A servo motor's stator is a ring of twelve teeth, each wound by machine before the ring is closed. This sheet, stacked, makes the middle 31 mm of every tooth. 74.4 million a year.

From the shaft axis:
- The rotor is 47 mm across and needs a 0.5 mm gap.
- The closed ring is shrunk into a 76.00 mm aluminium bore, 0.06 mm tight.
- Neighbouring teeth must line up by themselves.
- Each tooth carries 45 turns of 0.8 mm wire over 0.125 mm film.
- Adhesive poured in at the end must reach the back of the tooth along its whole length. In one tooth a 2.5 mm pin, standing 0.8 mm out of the bore, takes that place.
- The field alternates at up to 500 Hz.
- The sheets must hold together without holes or rivets.

Sheets of 0.5 mm silicon steel keep eddy currents down. They are stamped from strip coated with bonding varnish, pile up in the die and are baked into a pack, so nothing pierces the tooth.

The tooth is 6.8 mm wide. Beside it lies about 34.7 mm² of half slot, for 45 × 0.8² = 29 mm² of wire plus its film. Slot corners are rounded 0.4 mm, to spare the film. A 10.4 mm shoe faces the 48 mm bore and leaves about 2.3 mm to the next one; that would be tight for a winding needle, but the coil goes on before the ring closes.

Each side of the yoke carries half the tooth's flux, so it needs 3.4 mm of steel. It has about 4 at its thinnest, at the joints. There a tongue of 0.7 mm radius locates in the neighbour's groove, whose radius is 0.73 mm. A groove of 0.7 mm would have no play: a tongue 0.01 mm over size would stop at its mouth, with the joint still √(0.71² − 0.70²) = 0.12 mm open. The slimmer sheets at both ends of the tooth need the same 0.73 mm groove, which is asked of their designer.

A groove in the back, 2.6 wide and 1 deep, takes either adhesive or the pin. A shallow flat beside it spreads the adhesive.

The part in FreeCAD (millimetres):

```python
"""Stator sheet."""

import math
import FreeCAD as App
import Part
from FreeCAD import Vector

EDGE_BREAK = 0.3
FRAME_BORE = 76
TEETH = 12
STATOR_BORE = 48
STATOR_SHEET = 0.5
SHRINK_FIT = 0.06
TOOTH_W, SHOE_X, SHOE_W, YOKE_X, TONGUE_R, TONGUE_AT = 6.8, 24.9, 10.4, 32.9, 0.7, 36.1
BACK_GROOVE_W, BACK_GROOVE_DEPTH, BACK_FLAT, SLOT_BEND_R = 2.6, 1, 0.2, 0.4  # a groove in the back of each tooth feeds adhesive to a flat, or takes the frame's dowel
TONGUE_PLAY = 0.03  # the groove's radius is larger by this, so that a tongue slightly over size still lets the joint close
SKIRT_T = 0.8
HALF_SLOT = math.radians(180 / TEETH)


def polar(radius, degrees):
    return radius * math.cos(math.radians(degrees)), radius * math.sin(math.radians(degrees))


def in_slot(x, off):
    """The point at x that lies so far off the slot's centre line, toward the tooth."""
    return x, x * math.tan(HALF_SLOT) - off / math.cos(HALF_SLOT)


def upright_edges(shape):
    return [e for e in shape.Edges if e.BoundBox.ZLength > STATOR_SHEET / 2]


def back_groove():
    groove = Part.makeBox(2 * BACK_GROOVE_DEPTH, BACK_GROOVE_W, STATOR_SHEET,
                          Vector(FRAME_BORE / 2 - BACK_GROOVE_DEPTH, -BACK_GROOVE_W / 2, 0))
    groove = groove.makeFillet(EDGE_BREAK, upright_edges(groove))
    flat = Part.makeBox(2 * BACK_FLAT, SHOE_W, STATOR_SHEET,
                        Vector(FRAME_BORE / 2 - BACK_FLAT, -SHOE_W / 2, 0))
    return groove.fuse(flat).removeSplitter()


def tooth_outline(end=False):
    """One twelfth of the stator, its tooth along x, with a tongue on one side of the yoke and a groove on the other.
    With end=True, which is not used here, it is the slimmer sheet for both ends of a tooth: it has no shoe, and stands
    0.8 back from the slot to leave room for the skirts of the plastic insulators under the coil."""
    flank, yoke = TOOTH_W / 2 - end * SKIRT_T, YOKE_X + end * SKIRT_T
    tip_y = flank if end else SHOE_W / 2
    tip = [(math.sqrt((STATOR_BORE / 2) ** 2 - tip_y ** 2), tip_y)]
    if not end:
        tip += [(SHOE_X, SHOE_W / 2), (SHOE_X, flank)]
    half = [*tip, (yoke, flank), in_slot(yoke, 0)]

    side = 180 / TEETH
    outer_r = (FRAME_BORE + SHRINK_FIT) / 2
    groove_r = TONGUE_R + TONGUE_PLAY
    groove_side = [Vector(x, -y, 0) for x, y in half] + [Vector(*polar(TONGUE_AT - groove_r, -side), 0)]
    tongue_side = [Vector(x, y, 0) for x, y in half] + [Vector(*polar(TONGUE_AT - TONGUE_R, side), 0)]
    groove_mid = Vector(*polar(TONGUE_AT, -side), 0) + Vector(*polar(groove_r, 90 - side), 0)
    tongue_mid = Vector(*polar(TONGUE_AT, side), 0) + Vector(*polar(TONGUE_R, 90 + side), 0)
    groove_end = Vector(*polar(TONGUE_AT + groove_r, -side), 0)
    tongue_end = Vector(*polar(TONGUE_AT + TONGUE_R, side), 0)
    back_start = Vector(*polar(outer_r, -side), 0)
    back_end = Vector(*polar(outer_r, side), 0)

    edges = [
        *Part.makePolygon(groove_side).Edges,
        Part.Arc(groove_side[-1], groove_mid, groove_end).toShape(),
        Part.LineSegment(groove_end, back_start).toShape(),
        Part.Arc(back_start, Vector(outer_r, 0, 0), back_end).toShape(),
        Part.LineSegment(back_end, tongue_end).toShape(),
        Part.Arc(tongue_end, tongue_mid, tongue_side[-1]).toShape(),
        *Part.makePolygon(tongue_side[::-1]).Edges,
        Part.Arc(tongue_side[0], Vector(STATOR_BORE / 2, 0, 0), groove_side[0]).toShape(),
    ]
    return Part.Face(Part.Wire(edges))


sheet = tooth_outline().extrude(Vector(0, 0, STATOR_SHEET))
bends = [e for e in upright_edges(sheet) if abs(e.CenterOfMass.y) < SHOE_W / 2 + 0.01]
sheet = sheet.makeFillet(SLOT_BEND_R, bends)
sheet = sheet.cut(back_groove()).removeSplitter()

result = sheet
Part.show(result)
```
